An arm on the side of a mobile robot's steel chassis. It holds up the plastic skirt, and in two of its four places also a rubber buffer that stops a rocking wheel arm.

- Datum: outer face of the 3 mm chassis wall, at the level of the skirt's underside. The wall may be slotted.
- Skirt screw: M5, from above, 145 mm out. It reaches 7 mm below the skirt.
- Buffer: 20 mm across and 15 mm high, with an M6 x 8 stud, 84 mm out. Its lower face must lie 23 mm below the datum level.
- Gusset: an upright 3 mm plate, welded on top along the centre line, from the wall to 102 mm out.
- Room: the skirt's flank is 170 mm out.
- Loads: 250 N down at the skirt screw; 300 N up at the buffer.
- Quantity: 1600 a year, one design for all four places.

The buffer fixes the thickness: 23 mm less its 15 mm leaves 8 mm. That also gives the M6 stud its full 8 mm of thread, and the skirt screw 7 mm. Both holes are tapped straight into the plate, so there are no loose nuts under the skirt. The gusset stands over the buffer's hole, so this hole is tapped before the gusset is welded on, and the weld is left out for 10 mm on either side of the hole's centre.

The arm is laser cut from S235, which welds readily to the chassis. It is 40 mm wide at the wall and tapers to 28 mm, as the bending moment does. Even without the gusset, the skirt load gives 250 x 145 / 427 = 85 MPa at the wall, and the buffer 300 x 84 / 427 = 59 MPa. The gusset mainly spreads these loads up the thin wall.

A tab 20 mm wide and 3 mm deep enters a slot in the wall and sets the arm's height and position for welding. The arm ends 158 mm out, inside the skirt. The outline is symmetric, so one part serves left and right.

CAD program (CadQuery, mm):

```python
"""Outrigger. Carries the skirt and, at the rear, a buffer that ends the bogie's swing.

x runs outward from the robot's middle, and the chassis wall's outer face is at x = 98.
z = 0 is the arm's underside; the skirt lies on its top, at z = 8.
"""

import cadquery as cq

PLATE_T = 8  # thickness of this arm, and of the bogie plate that meets the buffer
ARM_X = 186  # outer face of a bogie plate
SHEET_T = 3
TUB_HALF = 98
TUB_INSIDE = TUB_HALF - SHEET_T
OUTRIGGER_W = 40
OUTRIGGER_END = 256

BUFFER_FIXING, SKIRT_FIXING = (ARM_X - PLATE_T / 2, 0), (OUTRIGGER_END - 13, 0)

half = [
    (TUB_INSIDE, OUTRIGGER_W / 4),
    (TUB_HALF, OUTRIGGER_W / 4),
    (TUB_HALF, OUTRIGGER_W / 2),
    (OUTRIGGER_END, OUTRIGGER_W / 2 - 6),
]
bar = (
    cq.Workplane("XY")
    .polyline([(x, -y) for x, y in half] + half[::-1])
    .close()
    .extrude(PLATE_T)
    .edges("|Z and >X")
    .fillet(6)
    .faces(">Z")
    .workplane(origin=(0, 0, PLATE_T))
    .pushPoints([BUFFER_FIXING])
    .hole(6)
    .pushPoints([SKIRT_FIXING])
    .hole(5)
)

result = bar
```
